On a miniature clamp for a 4 mm tool shank, a thumb screw presses a loose plate onto the shank. All heights are below the plate's top when it is clamped: the plate is 1 mm thick with a 2.7 mm hole, the clamp body's M2.5 thread runs from 3.4 to 6.7 mm, and the body's underside is at 7.8 mm, with a notch round the thread's exit. A fence stands 3.5 mm from the screw's axis and 0.8 mm above the plate. A light spring lifts the plate by up to 2 mm as the screw is eased, and the screw must stay in its thread meanwhile. Fingertips give about 25 N mm, so the pull is some 50 N. 300 a year, for daily laboratory use.

The shank of the screw is 7.8 mm long. Clamped, it fills the whole 3.3 mm of thread and ends level with the body's underside, inside the notch. Raised by 2 mm, it still holds in 2.1 mm of full thread, above the chamfer on its tip.

The knob is 6 mm across, which clears the fence by 0.5 mm. A neck, 4.5 mm across and 1 mm high, lifts the knurled part just above the fence's top, so fingertips can reach all round it.

I turn it complete from free-cutting brass, with a knurl, and chrome it for daily handling. Brass also runs well in an aluminium thread. A relief groove under the head lets the M2.5 thread run out and the neck seat flat. That groove, about 1.9 mm across, is the weakest section, and 50 N gives 17 MPa there.

CAD program (build123d, mm):

```python
"""Thumb screw."""

from build123d import *

COARSE = {1.6: 0.35, 2: 0.4, 2.5: 0.45, 3: 0.5, 4: 0.7, 5: 0.8}
FINE = 0.5  # threads of this pitch or finer get the narrower run-out groove
EDGE = 0.3
CLAMP_SCREW = 3
THUMB, THUMB_L, THUMB_D, THUMB_H, THUMB_NECK_D, THUMB_NECK_H = 2.5, 7.8, 6, 5, 4.5, 1
DIAL_EDGE = 0.5


def rooms(bores):
    return [bore.room() for bore in bores]


def half_section(profile):
    """Half of a turned piece, from (diameter, z) corners; a third number chamfers the corner, or rounds it if negative."""
    with BuildSketch(Plane.XZ) as section:
        with BuildLine():
            Polyline(*[(d / 2, z) for d, z, *_ in profile], close=True)
        make_face()
        for d, z, size in (corner for corner in profile if len(corner) == 3):
            corner = section.vertices().sort_by_distance((d / 2, z, 0))[0]
            chamfer(corner, size) if size > 0 else fillet(corner, -size)
    return section.sketch


def relief(thread, pitch, shoulder, way):
    """The run-out groove of a thread that leaves a shoulder toward way: floor diameter, from z, to z."""
    width = 1.1 if pitch <= FINE else 1.5
    return (round(thread - 1.3 * pitch, 2), *sorted((shoulder, shoulder + way * width)))


def groove(floor, z0, z1, outside):
    return half_section([(floor, z0), (outside, z0), (outside, z1), (floor, z1)])


def thumb_profile(thread, length, d, h):
    return [(0, -length), (thread, -length, EDGE), (thread, 0), (THUMB_NECK_D, 0), (THUMB_NECK_D, THUMB_NECK_H), (d, THUMB_NECK_H, EDGE), (d, h, DIAL_EDGE), (0, h)]


THUMB_PROFILE = thumb_profile(THUMB, THUMB_L, THUMB_D, THUMB_H)
CLAMP_SCREW_RELIEF, THUMB_RELIEF = (relief(thread, COARSE[thread], 0, -1) for thread in (CLAMP_SCREW, THUMB))
profile = THUMB_PROFILE
bores = ()
reliefs = [THUMB_RELIEF]

with BuildPart() as piece:
    revolve(half_section(profile), Axis.Z)
    for floor, z0, z1 in reliefs:
        revolve(groove(floor, z0, z1, max(corner[0] for corner in profile) + 1), Axis.Z, mode=Mode.SUBTRACT)
    for room in rooms(bores):
        add(room, mode=Mode.SUBTRACT)

result = piece.part
```
